Inside a drone's pod, a level shelf carries the small electronics above the battery: about 50 g in all, at up to 4 g. With distances aft from the pod's middle, it rests on two 3 mm upright formers at −212 and 14 mm, each with a central tab 16 mm wide and 3 mm high. It takes a 44 × 64 mm servo board at −36 mm, on four M2 screws in a 36 × 56 mm pattern; a 36 mm square autopilot on a 30 mm adhesive pad at −108 mm; and a taped receiver, 22 × 36 mm, at −170 mm. The shelf goes in endways, with its board fitted, through a window in the front former that is 27 mm high, 97 mm wide at its foot and 65 mm at its top. Plan for 3,000 a year.

The load is only 0.05 × 39 = 2 N over a 226 mm span, so a plain 3 mm plywood plate is stiff enough without ribs. Laser cutting gives the outline, tab slots and screw holes in one pass.

At 56 mm wide, the shelf would pass even the window's narrow top with 4.5 mm to spare on each side, and it still overhangs the 44 mm board. It runs 6 mm beyond the centre of each former, which closes the wood round both tab slots. These are 16.2 × 3.2 mm, for a glued fit.

Four 2.4 mm holes clear the board's M2 screws. A 32 × 44 mm window lies under the board, inside its screw pattern. Two 36 × 14 mm slots fall in the free lengths ahead of the receiver and between receiver and autopilot, so both keep a full surface to stick to.

The part in CadQuery (millimetres):

```python
"""Shelf."""

import cadquery as cq

GLUE = 0.1  # room for glue round a bonded piece
PLY = 3
TAB = 16
RINGS_Y = (-212, 14, 212)
RAIL_END = 218
SHELF_W = 56
BOARD_Y = -36
BOARD_HOLES = (36, 56)


def board_holes():
    return [(x * BOARD_HOLES[0] / 2, y * BOARD_HOLES[1] / 2) for x in (-1, 1) for y in (-1, 1)]


front, rear = -RAIL_END, RINGS_Y[1] + 6
window = (
    cq.Workplane("XY")
    .pushPoints([(0, BOARD_Y)])
    .rect(32, 44)
    .extrude(PLY)
    .edges("|Z")
    .fillet(8)
)
shelf = (
    cq.Workplane("XY")
    .pushPoints([(0, (front + rear) / 2)])
    .rect(SHELF_W, rear - front)
    .extrude(PLY)
    .edges("|Z")
    .fillet(4)
    .faces(">Z")
    .workplane(origin=(0, 0, PLY))
    .pushPoints([(0, y) for y in RINGS_Y[:2]])
    .rect(TAB + 2 * GLUE, PLY + 2 * GLUE)
    .cutThruAll()
    .pushPoints([(x, BOARD_Y + y) for x, y in board_holes()])
    .circle(1.2)
    .cutThruAll()
    .pushPoints([(0, -139), (0, -198)])
    .slot2D(36, 14)
    .cutThruAll()
    .cut(window)
)

result = shelf
```
